- Gives a robot vacuum's drive wheel its grip on wet tiles, rugs and door sills.
- Rim: 30.5 mm radius, 17 mm wide, rigid PC-ABS, with eight keys across its width, each 2 mm wide and 1 mm high.
- Axle height above the floor: 35 mm.
- Wheel housing: roof 37 mm above the axle, rear wall 37.5 mm behind it.
- Torque: 0.3 N m rated, 0.6 N m peak, in both directions.
- Load: about 10 N in use, 40 N on landing.
- Must not mark floors or come off the rim.
- Needed: 120,000 a year.

Grip and a firm hold on the rim decide this part. TPE is injected straight over the finished wheel, which saves fitting a loose ring. The material closes round the eight keys, so torque does not rest on adhesion alone: 0.6 N m / 31 mm / 8 is 2.4 N a key. Sideways, though, the keys hold nothing, as they run straight across and the rim has no shoulders: there the tyre rests on adhesion alone, and many TPEs barely stick to PC-ABS. So the material is a TPE grade made to bond to PC-ABS, and the wheel goes into the mould with its rim clean and free of release agent. Even 40 N sideways, over 2π × 30.5 mm × 17 mm of rim, then loads the bond with only 0.012 N/mm².

The axle height sets the outer radius of 35 mm, so the tyre is 4.5 mm thick. That leaves 2 mm to the housing's roof.

Each side has 22 grooves, 3.4 mm wide and 1.8 mm deep, that run from the middle out to the face. They give edges that catch on a sill and let water out sideways. The two rows are offset by half a pitch, so a lug on one side stands beside a groove on the other and the wheel runs more evenly.

The mould parts between the rows. Each half falls off by 1.5° toward its face, which lets it draw and leaves a slight crown.

The part in CadQuery (millimetres):

```python
"""Tyre, of a TPE grade made to bond to the PC-ABS rim. The axle is the z axis; z = 0 is the face of the arm that carries the wheel, 1.5 beside the tyre."""

import math
import cadquery as cq

DRAFT = 0.6
WHEEL_R = 35
WHEEL_W = 17
RIM_OUT = 30.5
LUGS = 22
WHEEL_Z = -1.5
TREAD_DRAFT = 1.5


def rim_blank():
    """The wheel's rim, with keys that the tyre is moulded round."""
    top_r = RIM_OUT - WHEEL_W * math.tan(math.radians(DRAFT))
    disc = cq.Solid.makeCone(RIM_OUT, top_r, WHEEL_W, pnt=cq.Vector(0, 0, far))
    keys = (
        cq.Workplane("XY", origin=(0, 0, far))
        .polarArray(RIM_OUT, 0, 360, 8)
        .rect(2, 2)
        .extrude(WHEEL_W, taper=DRAFT)
    )
    return cq.Workplane(obj=disc).union(keys)


far, middle = WHEEL_Z - WHEEL_W, WHEEL_Z - WHEEL_W / 2
lean = WHEEL_W / 2 * math.tan(math.radians(TREAD_DRAFT))

# Half of the tread, widest at the middle; its grooves are widest at the far face
disc = cq.Solid.makeCone(WHEEL_R - lean, WHEEL_R, WHEEL_W / 2, pnt=cq.Vector(0, 0, far))
grooves = (
    cq.Workplane("XY", origin=(0, 0, far))
    .polarArray(WHEEL_R, 180 / LUGS, 360, LUGS)
    .rect(3.6 + 2 * lean, 3.4 + 2 * lean)
    .extrude(WHEEL_W / 2, taper=TREAD_DRAFT)
)
half = cq.Workplane(obj=disc).cut(grooves)

# The other half is turned by half a lug
other = half.mirror("XY", (0, 0, middle)).rotate((0, 0, 0), (0, 0, 1), 180 / LUGS)
tyre = half.union(other).cut(rim_blank())

result = tyre
```
